Wheels on a light gantry run on M5 bolts that stick out from 3 mm aluminium plates. This part sits on the bolt and fills the 9 mm between the plate and the wheel's bearing or shim. It has to serve two wheels. On the smaller one it presses directly on a ball bearing whose inner ring is 6.8 mm across, with the outer ring and tyre flush beside it. On the larger one it presses on a shim ring of 7 mm diameter. Only the inner ring may be touched, or the wheel drags. The bolt may clamp the stack with up to 2 kN. The robot works indoors, and 160 pieces are needed a year.

The small bearing sets the critical size. Its inner ring is 6.8 mm across, so the end that bears on it is a 6.7 mm nose. The nose is 1 mm long and keeps the wider body clear of the outer ring and tyre. The same nose sits on the larger wheel's 7 mm shim, so one part does both jobs.

Around a 5.1 mm bore, the nose has 14.8 mm² of face. At 2 kN that is 135 MPa, which C360 brass carries.

The other 8 mm of the length is hexagon, 8 mm across flats. It spreads the clamp load on the aluminium plate, and a spanner can keep it from turning while the bolt is tightened.

It is turned from hexagon bar, so the flats need no machining. Brass cuts fast and needs no coating indoors.

The part in build123d (millimetres):

```python
"""Wheel spacer. z = 0 lies on the plate; the nose bears on the small bearing's inner ring or on the larger wheel's shim. With throw at 0 the hexagon is concentric with the bore and there is no collar."""

from build123d import *

AXLE_HOLE = 5.1
SPACER_L, SPACER_AF, SPACER_NOSE_D, SPACER_NOSE_L = 9, 8, 6.7, 1
COLLAR_D, COLLAR_L = 7.1, 2.5
UP = (Align.CENTER, Align.CENTER, Align.MIN)
DOWN = (Align.CENTER, Align.CENTER, Align.MAX)


def hexagon(across_flats):
    with BuildSketch() as sketch:
        RegularPolygon(across_flats / 2, 6, major_radius=False)
    return sketch.sketch


throw = 0.0

section = hexagon(SPACER_AF)
with BuildPart() as part:
    extrude(Pos(throw, 0) * section, amount=SPACER_L - SPACER_NOSE_L)
    Cylinder(SPACER_NOSE_D / 2, SPACER_L, align=UP)
    if throw:
        with Locations((throw, 0)):
            Cylinder(COLLAR_D / 2, COLLAR_L, align=DOWN)
    Hole(AXLE_HOLE / 2)

result = part.part
```
